- Carries the control electronics of a driverless truck, 120 a year, in a closed cabinet with a fan.
- Datum: the panel's middle, seen from the service door.
- It hangs on four M8 standoffs at 440 x 560, 15 mm off a steel wall. The wall side can't be reached afterwards.
- Computer (2.8 kg, 45 W): M5 at 250 x 130 about (40, 170).
- Motion sensor: M5, 56 apart, about (−170, 170).
- DIN rail, 400 long: M5 at (±185, −20).
- Sensor unit: M5, 110 apart, about (130, −190).
- Circuit board: four pressed standoffs of 4.2 mm at 130 x 80 about (−80, −190).
- Device feet are 4 mm thick; the rail is 1 mm.
- The truck crosses floor joints all day.

Since nobody can get behind the panel, the devices' screws need their threads in the plate itself. Eight millimetres of 5052 aluminium gives an M5 ten turns, which is what a soft metal wants on a truck that shakes. A 12 mm screw through a 4 mm foot then ends flush with the back.

Aluminium also takes heat from the computer's base and spreads it, and the panel weighs about 6 kg where steel would weigh 18. One person can hang it with its devices on.

It is 480 x 600 with 10 mm corners, so each M8 hole is 20 mm from the edges. The laser cuts the outline, and the holes are drilled and tapped to one pattern. The board's standoffs press into plain 4.2 mm holes from behind, before the panel is hung. Nothing is folded, so all devices sit on one flat face.

CAD program (build123d, mm):

```python
"""Control panel."""

import math
from build123d import *

PANEL = (480, 600, 8)
PANEL_BOLTS = (440, 560)
COMPUTER_AT, COMPUTER_BOLTS = (40, 170), (250, 130)
IMU_AT, IMU_BOLTS = (-170, 170), 56
SONAR_UNIT_AT, SONAR_UNIT_BOLTS = (130, -190), 110
DIN_Y = -20
DIN_BOLTS = 370
BOARD_AT = (-80, -190)
BOARD_BOLTS = (130, 80)
STANDOFF_D = 4.2
UP = (0, 0, 1)
FORE = (1, 0, 0)
AFT = (-1, 0, 0)
SIDES = (1, -1)  # right, left, seen from the service door
ADD, CUT = Mode.ADD, Mode.SUBTRACT
CLEAR = {3: 3.4, 4: 4.5, 5: 5.5, 6: 6.6, 8: 9, 10: 11, 12: 13.5, 16: 17.5, 20: 22}
POINT = 0.5 / math.tan(math.radians(59))  # height of a drill's point over its diameter


def facing(point, way=UP):
    """A place whose z points along way."""
    return Location(Plane(origin=point, x_dir=(0, way[0], 0) if way in (FORE, AFT) else FORE, z_dir=way))


def grid(width, height):
    return [(u * width / 2, v * height / 2) for u in (-1, 1) for v in (-1, 1)]


def level(points, z):
    return [(x, y, z) for x, y in points]


def slab(width, height, zs, radius, at=(0, 0), mode=ADD):
    """A box with rounded upright edges."""
    with BuildSketch(Plane.XY.offset(zs[0])) as outline:
        with Locations(at):
            RectangleRounded(width, height, radius)
    extrude(outline.sketch, zs[1] - zs[0], dir=UP, mode=mode)


def holes(d, depth, way, points, point=False):
    """Holes into a face that looks along way."""
    with Locations(*[facing(p, way) for p in points]):
        Cylinder(d / 2, depth, align=(Align.CENTER, Align.CENTER, Align.MAX), mode=CUT)
        if point:
            with Locations((0, 0, -depth)):
                Cone(0, d / 2, d * POINT, align=(Align.CENTER, Align.CENTER, Align.MAX), mode=CUT)


def panel(*patterns):
    with BuildPart() as part:
        slab(*PANEL[:2], (-PANEL[2], 0), 10)
        holes(CLEAR[8], PANEL[2], UP, level(grid(*PANEL_BOLTS), 0))
        for d, points in patterns:
            holes(d, PANEL[2], UP, level(points, 0))
    return part.part


def around(centre, points):
    return [(centre[0] + x, centre[1] + y) for x, y in points]


DIN_SCREWS = [(s * DIN_BOLTS / 2, DIN_Y) for s in SIDES]
CONTROL_SCREWS = [*around(COMPUTER_AT, grid(*COMPUTER_BOLTS)), *[(x + s * span / 2, y) for (x, y), span in ((IMU_AT, IMU_BOLTS), (SONAR_UNIT_AT, SONAR_UNIT_BOLTS)) for s in SIDES]]
BOARD_SCREWS = around(BOARD_AT, grid(*BOARD_BOLTS))

result = panel((5, CONTROL_SCREWS + DIN_SCREWS), (STANDOFF_D, BOARD_SCREWS))
```
